This lid closes a horseshoe-shaped chip bin that slides into a robot from behind, under its carrying handles. Measure from the robot's centre (x forward, y left) and the floor.

1. The bin's outline has corners at x 111, y ±65.5 and ±102.8; 19.5, ±155.6; −139, ±64.1; −78, ±30; −35, ±65.5 at z 152. In this order they are rounded by 8, 24, 20, 20, 8 and 8 mm. From there it leans in by 2.5°.
2. The lid meets screw bosses at the highest of 192.8 + 0.02x − 0.138|y|, 198 − 0.1x − 0.167|y| and 203 − 0.24x − 0.277|y|, at most 218. Foam seals the rim between them.
3. Tapping screws of 2.9 × 13 mm: (103.3, ±81), (3.5, ±137.9), (−58.9, ±101.9), (−76.5, ±42), (−42, ±68.8), (−131.7, ±40). Heads must not stand proud.
4. The handles' undersides rise outward from the column at z = 131 + |y|. Seen from above, the handles end behind on lines from (−55, ±28) to (−8, ±97).
5. 15 litres of air a second leave through 1.5 mm felt, glued in below; give it at least 100 cm².
6. 500 a year.

The lid has to be low beside the column, where the handles start, and can be high at the rear, where nothing is above it. So it is built of sloping facets, up to z 234 behind. Under the handles it keeps 3 mm of headroom, or 2.1 mm from face to face. The facet that rises to the high rear stands at x −35 at z 205, where its inner edge clears the handles' rear edges by 1.45 mm at the nearest. Only 2.5 mm further forward it would pass 0.16 mm under them near (−28, ±67), less than 0.1 mm from touching, and moulded parts vary by more, so the lid could strike the handles before the bin is home. From x 80 forward its tips fall by a further 0.25 mm per mm, which guides the bin in.

It is moulded in ABS with 2.2 mm walls. ABS glues well to felt, and the lid needn't be clear. Its edge stands 0.4 mm outside the bin's wall.

Six windows let the air out, three on each side. Together they open about 116 cm² in plan, so air passes the felt at 1.3 m/s. Each lies in one flat facet, so the felt is a plain flat panel.

The screw heads sink into wells with seats 3.5 mm above the rim. The bosses round them come down to the rim and bear on the bin's own, so tightening doesn't bend the skin.

The part in FreeCAD (millimetres):

```python
"""Bin lid."""

import math
import FreeCAD as App
import Part
from FreeCAD import Vector


def polar(angle, out, across=0.0):
    """The point that lies out along a direction and across to its left."""
    c, s = math.cos(math.radians(angle)), math.sin(math.radians(angle))
    return out * c - across * s, out * s + across * c


def meet(angle_a, out_a, angle_b, out_b):
    """The corner between two faces, each given by its direction and its distance from the origin."""
    turn = math.radians(angle_b - angle_a)
    return polar(angle_a, out_a, (out_b - out_a * math.cos(turn)) / math.sin(turn))


def other_side(half):
    return [(x, -y, *rest) for x, y, *rest in reversed(half)]


def both_sides(half):
    return [*half, *other_side(half)]


def lean(height, degrees):
    return height * math.tan(math.radians(degrees))


HOUSING_Y = 62
HOUSING_Z = 205
HANDLE_ROOT_Z = 193
BIN_FRONT, BIN_FLANK, BIN_BACK_FLANK, BIN_REAR, BIN_IN, BIN_IN_BACK = 111, 144.5, 125, 139, 65.5, -78
BIN_OUTER = [(BIN_FRONT, BIN_IN, 8), (*meet(0, BIN_FRONT, 60, BIN_FLANK), 24), (*meet(60, BIN_FLANK, 120, BIN_BACK_FLANK), 20), (*meet(120, BIN_BACK_FLANK, 180, BIN_REAR), 20)]
BIN_INNER = [(BIN_IN_BACK, 30, 8), (-35, BIN_IN, 8)]
BIN_PLAN = [*both_sides(BIN_OUTER), *other_side(BIN_INNER), *BIN_INNER]
BIN_SEAM_Z = 152
BIN_DRAFT = 2.5
BIN_RIM, BIN_RIM_TOP = ((192.8, 0.02, -0.138), (198, -0.1, -0.167), (203, -0.24, -0.277)), 218
LID_FRONT, LID_REAR, LID_TOP, LID_WALL, LID_BEVEL = (223, -0.055, -0.25), (231, -0.24, -0.42), 234, 2.2, (11, 7.5)
# the screws and filter windows of the left half
LID_SCREWS = [(103.3, 81), polar(120, 117.7, -72), polar(120, 117.7, 0), (-76.5, 42), (-42, 68.8)]
LID_SCREWS += [polar(180, 131.7, -40)]
BOSS_SEAMS = (0, 120, 120, -50, -50, 180)  # directions in which the bosses run into the wall
LID_HEADROOM, LID_LEAD_IN = 3, (80, 0.25)  # under the handles; lead-in: from x, fall per mm
FILTERS = ([(20, 82, 3), (90, 80, 3), (92, 98, 6), (21, 138, 3)],
           [(-25, 82, 3), (11, 81, 3), (12, 133, 3), (-45, 102, 3)],
           [(-88, 47, 3), (-43, 81, 3), (-58, 94, 3), (-112, 63, 3)])
FAR = 400


def outline(corners, inset=0.0, z=0.0):
    """A wire through corners (x, y, radius), counterclockwise, with every side moved in by inset."""
    points, arcs = [Vector(c[0], c[1], z) for c in corners], []
    for k, corner in enumerate(corners):
        before = (points[k] - points[k - 1]).normalize()
        after = (points[(k + 1) % len(points)] - points[k]).normalize()
        turn = math.atan2(before.cross(after).z, before.dot(after))
        inward = Vector(0, 0, 1).cross(before + after).normalize()
        tip = points[k] + inward * (inset / math.cos(turn / 2))
        r = max(corner[2] - math.copysign(1, turn) * inset, 1)
        run = r * math.tan(abs(turn) / 2)
        arcs.append((tip - before * run, tip + inward * math.copysign(r / math.cos(turn / 2) - r, turn), tip + after * run))
    edges = []
    for k, (start, middle, end) in enumerate(arcs):
        edges.append(Part.LineSegment(arcs[k - 1][2], start).toShape())
        edges.append(Part.Arc(start, middle, end).toShape())
    return Part.Wire(edges)


def drafted(corners, *levels):
    """A drafted body with the same outline at several (z, inset)."""
    return Part.makeLoft([outline(corners, inset, z) for z, inset in levels], True, True)


def peg(at, d, root, tip, draft):
    """An upright boss or core pin that has the diameter d at its tip and grows toward its root above."""
    return Part.makeCone(d / 2, d / 2 + lean(root - tip, draft), root - tip, Vector(at[0], at[1], tip))


def slope(z, per_x, per_y):
    """A sloping plane, as a point and its upward normal."""
    return Vector(0, 0, z), Vector(-per_x, -per_y, 1)


def beneath(planes, wall=0.0, left_only=False):
    """All that lies behind every one of the planes, by wall or more."""
    if left_only:
        block = Part.makeBox(2 * FAR, FAR, FAR, Vector(-FAR, 0, 0))
    else:
        block = Part.makeBox(2 * FAR, 2 * FAR, FAR, Vector(-FAR, -FAR, 0))
    for point, normal in planes:
        above = Part.makeBox(4 * FAR, 4 * FAR, 2 * FAR, Vector(-2 * FAR, -2 * FAR, -wall))
        above.Placement = App.Placement(point, App.Rotation(Vector(0, 0, 1), normal))
        block = block.cut(above)
    return block


def collar_levels(inset, low=BIN_SEAM_Z, high=LID_TOP + 2):
    return [(z, inset + lean(z - BIN_SEAM_Z, BIN_DRAFT)) for z in (low, high)]


def below_rim():
    """All that lies under the bin's sloping rim."""
    parts = [beneath([slope(z, per_x, per_y), slope(z, per_x, -per_y), slope(BIN_RIM_TOP, 0, 0)]) for z, per_x, per_y in BIN_RIM]
    body = parts[0]
    for part in parts[1:]:
        body = body.fuse(part).removeSplitter()
    return body


def rim_z(x, y):
    return min(max(z + per_x * x + per_y * abs(y) for z, per_x, per_y in BIN_RIM), BIN_RIM_TOP)


def lid_facets(top, sides):
    """One sloping face of the lid and its bevels along the sides (direction, distance from the centre)."""
    (z, per_x, per_y), (run, drop) = top, LID_BEVEL
    planes = [slope(*top)]
    for angle, out in sides:
        fall_x, fall_y = polar(angle, drop / run)
        planes.append(slope(z + (out - run) * drop / run, per_x - fall_x, per_y - fall_y))
    return planes


def bin_side(angle):
    """How far the bin's outline reaches in a direction."""
    centres = [(*meet(a, out_a - r, a + 60, out_b - r), r) for a, out_a, out_b, (_, _, r) in zip((0, 60, 120), (BIN_FRONT, BIN_FLANK, BIN_BACK_FLANK), (BIN_FLANK, BIN_BACK_FLANK, BIN_REAR), BIN_OUTER[1:])]
    return angle, max(x * polar(angle, 1)[0] + y * polar(angle, 1)[1] + r for x, y, r in centres)


def lid_body(wall=0.0):
    """The lid's outside, or with wall the room in it, carried on down past its rim."""
    roof_z, (start, fall) = HANDLE_ROOT_Z - HOUSING_Y - LID_HEADROOM, LID_LEAD_IN
    under_handle = [slope(roof_z, 0, 1), slope(roof_z + start * fall, -fall, 1)]
    x1 = BIN_INNER[1][0]
    front = [*lid_facets(LID_FRONT, [bin_side(a) for a in range(0, 121, 20)]), *under_handle]
    rear_sides = [bin_side(a) for a in range(120, 181, 20)]
    rear = [*lid_facets(LID_REAR, rear_sides), *lid_facets((LID_TOP, 0, 0), rear_sides)]
    rear.append((Vector(x1, 0, HOUSING_Z), Vector(1, 0, 0.6)))  # rises behind the handles' rear edges
    roof = beneath(front, wall, True).fuse(beneath(rear, wall, True)).removeSplitter()
    roof = roof.fuse(roof.mirror(Vector(0, 0, 0), Vector(0, 1, 0))).removeSplitter()
    collar = drafted(BIN_PLAN, *collar_levels(wall - 0.4, BIN_SEAM_Z - wall))
    return roof.common(collar).removeSplitter()


def lid_seat_z(x, y):
    return round(rim_z(x, y) + 3.5, 1)


def filter_windows():
    return [drafted(window, (BIN_RIM_TOP - 40, 0.7), (LID_TOP + 2, -0.7)) for window in FILTERS]


outside = lid_body()

bosses = []
for at, seam in zip(LID_SCREWS, BOSS_SEAMS):
    boss = peg(at, 9.2, rim_z(*at) + 22, rim_z(*at) - 3, 0.6)
    boss.rotate(Vector(at[0], at[1], 0), Vector(0, 0, 1), seam)
    bosses.append(boss)
bosses = Part.makeCompound(bosses).common(lid_body(LID_WALL / 2))

lid = outside.cut(lid_body(LID_WALL)).removeSplitter()
lid = lid.fuse(bosses).removeSplitter()
lid = lid.cut(below_rim()).removeSplitter()
for at in LID_SCREWS:
    lid = lid.cut(peg(at, 6.1, LID_TOP + 1, lid_seat_z(*at), 0.6))
    lid = lid.cut(Part.makeCylinder(1.6, 14, Vector(at[0], at[1], lid_seat_z(*at) - 7)))
for window in filter_windows():
    lid = lid.cut(window)

# the right half mirrors the finished left half
left = lid.common(Part.makeBox(2 * FAR, FAR, FAR, Vector(-FAR, 0, 0)))
lid = left.fuse(left.mirror(Vector(0, 0, 0), Vector(0, 1, 0)))

result = lid.removeSplitter()
Part.show(result)
```
